The drive pinion of a pool robot is acetal with 15 XL teeth, whose roots lie 10.4 mm from the axis. It needs a core that takes the torque from the motor shaft: 1.5 N m in service, 2.5 N m at a stall, in both directions.

Measured outward from the shaft's end: the 8 mm shaft has a flat, 3 mm from its axis, over its last 10 mm, and an M4 thread in its end, which tapers to 6.5 mm across over the last 2 mm. A fixed bearing face stands at −10.5 mm. The teeth run from −8.5 to +2 mm. An M4 screw with an 8 mm head clamps the stack through a 1.5 mm disc outside the teeth.

Keep at least 2 mm of acetal under the teeth. The acetal will be moulded round this part, so the mould needs somewhere to hold it. It runs in chlorinated water. 20,000 a year.

If the shaft's flat bore on acetal, half its 5.3 mm width would carry the stall torque over 10 mm: 2,500 / (10 x 2.65² / 2) = 71 MPa, or about 78 MPa over the whole flat, as the tip's taper narrows it: too much for the plastic. So the flat works in 316 steel, which also stands the chlorine.

Outside, a hexagon 14 mm across flats spreads the load. With corners rounded to 1.5 mm, its six half-flats see 2,500 / (3 x 10.5 x 3.17²) = 8 MPa. The corners leave about 2.5 mm of acetal under the teeth.

A round collar, 17 mm across and 1.5 mm long, stays outside the teeth for the mould to grip. It starts 0.5 mm from the bearing face.

The D-shaped bore has 0.05 mm of play and a chamfered mouth, and stops at a 2 mm web with a 4.5 mm hole for the screw. Small size, a hexagon and a blind flat suit metal injection moulding at 20,000 a year.

The part in CadQuery (millimetres):

```python
"""Pinion hub. Steel takes the shaft's flat, and its hexagon presses the acetal with 8 MPa at the drive's peak.

Z runs outward along the shaft, whose end lies at z = 164.5.
"""

from math import cos, pi, sin
import cadquery as cq

FINE_DRAFT = 0.6
LARGE_CLEAR = 4.5
FINE_X = (156, 166.5)
PINION_X, PINION_HEX, PINION_COLLAR, PINION_SHAFT_X = 154.5, 14, 17, 164.5  # stainless hub
SHAFT_D = 8
SHAFT_FLAT = 3


def regular(sides, across_flats, r):
    """A regular polygon with a flat toward +x, its corners rounded."""
    reach = across_flats / 2 / cos(pi / sides)
    points = [(reach * cos((2 * k + 1) * pi / sides), reach * sin((2 * k + 1) * pi / sides)) for k in range(sides)]
    return cq.Sketch().polygon([*points, points[0]]).vertices().fillet(r)


def lead_in(d, z, size=0.5):
    """The chamfer at a hole's mouth."""
    depth = size + 0.3
    return cq.Workplane(obj=cq.Solid.makeCone(d / 2 + size, d / 2 + size - depth, depth, cq.Vector(0, 0, z)))


def shaft_end(z0, z1, play=0):
    """The 8 mm motor shaft where it has its flat, or the bore for it."""
    plane = cq.Workplane("XY", origin=(0, 0, z0))
    flat = plane.center(SHAFT_FLAT + play + 2, 0).rect(4, 10).extrude(z1 - z0)
    return cq.Workplane("XY", origin=(0, 0, z0)).circle(SHAFT_D / 2 + play).extrude(z1 - z0).cut(flat)


def pinion_hub_body():
    hexagon = (
        cq.Workplane("XY", origin=(0, 0, FINE_X[0]))
        .placeSketch(regular(6, PINION_HEX, 1.5))
        .extrude(FINE_X[1] - FINE_X[0], taper=FINE_DRAFT)
    )
    return (
        cq.Workplane("XY", origin=(0, 0, PINION_X))
        .circle(PINION_COLLAR / 2)
        .extrude(FINE_X[0] - PINION_X)
        .union(hexagon)
    )


hub = (
    pinion_hub_body()
    .cut(shaft_end(PINION_X, PINION_SHAFT_X, 0.05))
    .cut(lead_in(SHAFT_D, PINION_X))
    .cut(
        cq.Workplane("XY", origin=(0, 0, PINION_SHAFT_X))
        .circle(LARGE_CLEAR / 2)
        .extrude(FINE_X[1] - PINION_SHAFT_X)
    )
)

result = hub
```
